A toothed wheel on a swinging arm measures the stem's length in a harvester head. Two equal supports, 58 mm apart, hold the arm's pivot and the foot of the small cylinder that presses it down.

Positions are (y, z): y along the stem from the frame's end face, z up from the stem's contact line.
- Arm pivot: 16 mm pin at (80, 85), up to 3.8 kN on each support.
- Cylinder foot: 16 mm pin at (270, 172), up to 2.5 kN on each support, mostly along the stem.
- Each pin's head has a notch for a 6 mm locking pin, 14.5 mm above the pin's centre.
- The frame offers an end plate at y = 12, a cross plate at y = 318 and a deck underside at z = 206.
- A 5 mm sensor lead crosses close under the deck, near y = 210 to 245.
- The cylinder's two 10 mm hoses come in through one of the supports, near y = 203 and 225, at z = 196.
- The arm's wheel end is wider than the gap between the supports. It swings up under them to z = 150, between y = 190 and 271.

Needed: 120 a year. Wet bark and frost.

Both pins belong on one piece, so that their distance comes from the drawing and not from the welder. The rib is 8 mm S355, laser-cut and drilled, and spans from end plate to cross plate. The pin holes are reamed in line through both ribs after welding. Drilled to 16 mm at once, they would leave nothing to ream, so the rib has them at 15 mm. They are opened to 15.75 mm and reamed to 16 mm once the ribs are welded in.

Loads are small: 3,800 / (16 × 8) = 30 MPa in the pivot's hole. Most of the rib is therefore a strip 51 mm deep under the deck, which also leaves 5 mm over the arm's wheel end at its highest. Only at the end plate does it drop to z = 55, to reach round the arm's pivot.

A notch 80 mm long in the top edge passes the sensor lead and, in one of the ribs, the cylinder's two hoses. The 28 mm of strip left under it carries the cylinder's 2.5 kN at 2,500 / (28 × 8) = 11 MPa. Both ribs have the 6 mm holes for locking pins, though only one holds them, so a single cut part does for both places.

The part in build123d (millimetres):

```python
"""Measuring rib, drawn flat: X is the brief's y and Y its z, from the same origin."""

import math
from build123d import *

END_T = 12
RIB_T = 8
FRONT_BULKHEAD_Y = 318
DECK_Z = 206
PIN_D = 25
SMALL_PIN_D = 16
PIN_PILOT_D = 15  # opened to 15.75 and reamed to SMALL_PIN_D, in line, once both ribs are welded in
TIE_PIN_D = 30
KEEPER_D = 6
KEPT = {SMALL_PIN_D: (32, 14.5), PIN_D: (42, 19.5), TIE_PIN_D: (48, 22)}
MEASURE_PIVOT = (80, 85)
MEASURE_BASE = (270, 172)


def polar(r, angle, about=(0, 0)):
    return about[0] + r * math.cos(math.radians(angle)), about[1] + r * math.sin(math.radians(angle))


def rounded_path(corners, closed=False):
    """Lines and arcs along corners (x, y) or (x, y, radius)."""
    points, stops = [Vector(c[0], c[1]) for c in corners], []
    for k, (corner, p) in enumerate(zip(corners, points)):
        if len(corner) < 3 or not corner[2] or not closed and k in (0, len(points) - 1):
            stops.append((p, None, p))
            continue
        back, on = (points[k - 1] - p).normalized(), (points[(k + 1) % len(points)] - p).normalized()
        half = math.radians(back.get_angle(on)) / 2
        reach = corner[2] / math.tan(half)
        stops.append((p + back * reach, p + (back + on).normalized() * corner[2] * (1 / math.sin(half) - 1), p + on * reach))
    edges = []
    for (start, middle, end), after in zip(stops, stops[1:] + [stops[0] if closed else None]):
        if middle is not None:
            edges.append(Edge.make_three_point_arc(start, middle, end))
        if after and (after[0] - end).length > 1e-6:
            edges.append(Edge.make_line(end, after[0]))
    return edges


def upright(edges):
    face = Face(Wire(edges))
    return face if face.normal_at().Z > 0 else -face


def outline(corners):
    """A polygon with rounded corners."""
    return upright(rounded_path(corners, closed=True))


def window(x0, x1, y0, y1, r=0):
    return outline([(x0, y0, r), (x1, y0, r), (x1, y1, r), (x0, y1, r)])


def cut_out(*faces):
    for face in faces:
        add(face, mode=Mode.SUBTRACT)


def holes(d, *places):
    with Locations(*places):
        Circle(d / 2, mode=Mode.SUBTRACT)


def keeper(d, pin, toward):
    """Where the keeper of a pin of diameter d stands."""
    return polar(KEPT[d][1], math.degrees(math.atan2(toward[1] - pin[1], toward[0] - pin[0])), pin)


with BuildPart() as rib:
    with BuildSketch():
        add(outline([(END_T, 55), (108, 55, 20), (122, 155, 20), (FRONT_BULKHEAD_Y, 155), (FRONT_BULKHEAD_Y, DECK_Z), (END_T, DECK_Z)]))
        cut_out(window(170, 250, 183, DECK_Z + 10, 8))
        holes(PIN_PILOT_D, MEASURE_PIVOT, MEASURE_BASE)
        holes(KEEPER_D, *[keeper(SMALL_PIN_D, pin, (pin[0], DECK_Z)) for pin in (MEASURE_PIVOT, MEASURE_BASE)])
    extrude(amount=RIB_T)

result = rib.part
```
